Close the open tail of a multirotor's body and carry two small units there.

The panel stands upright between two horizontal plates 51.6 mm apart. The upper plate is 1.5 mm thick and the lower one 2. Each has two round-ended slots, 2.7 wide and 12.7 long, centred 46 mm either side of the middle. When the rear arms fold, their sides pass 62.9 mm from the middle.

A 25 x 25 mm status light of 13 g is taped outside, at the centre. A video unit, 25 wide, 38 high and 14 g, is taped inside, centred 41 mm to one side. The light's lead must get inside on that same side. There is no other load beyond vibration. It is used outdoors in dry weather, and we need 150 a year.

Two taped units of 27 g in all ask for little strength, so I rout the panel from 2.5 mm phenolic laminate. That thickness drops into the 2.7 mm slots with 0.2 to spare.

The panel is 116 mm wide, which leaves 4.9 mm to each folded arm. Its body is 51.6 high and fills the gap. Four tabs, 10 wide, stand 1.5 beyond it: flush with the top of the upper plate, and within the thickness of the lower one. The closed plates trap the panel, so it needs no screws.

A router leaves a round inside corner, which would keep the shoulders off the plates. A 3 mm relief on each side of every tab removes it.

The lead's hole is 8 mm across and 21 from the middle. It lies between the light's edge at 12.5 and the video unit's at 28.5.

CAD program (CadQuery, mm):

```python
"""Tail panel, drawn lying flat: x runs across the body, y along the panel's height, z through its thickness."""

import cadquery as cq

ARM_H = 50
WASHER_T = 0.8
SHEET = 2.5
DECK_T = 1.5
GAP = ARM_H + 2 * WASHER_T
TAIL_PANEL, TAIL_TABS, TAIL_TAB = (116, 221.5), 92, 10  # width, and place along the body (not used here); pitch and width of its tabs
LIGHT = (25, 25, 7)

panel = (
    cq.Workplane("XY")
    .rect(TAIL_PANEL[0], GAP)
    .extrude(SHEET)
    .pushPoints([(-TAIL_TABS / 2, 0), (TAIL_TABS / 2, 0)])
    .rect(TAIL_TAB, GAP + 2 * DECK_T)
    .extrude(SHEET)
    .rarray(TAIL_TABS + TAIL_TAB + 3, GAP, 2, 2)
    .circle(1.5)  # reliefs beside the tabs
    .cutThruAll()
    .rarray(TAIL_TABS - TAIL_TAB - 3, GAP, 2, 2)
    .circle(1.5)
    .cutThruAll()
    .pushPoints([(-LIGHT[0] + 4, 0)])
    .circle(8 / 2)  # the light's lead
    .cutThruAll()
)

result = panel
```
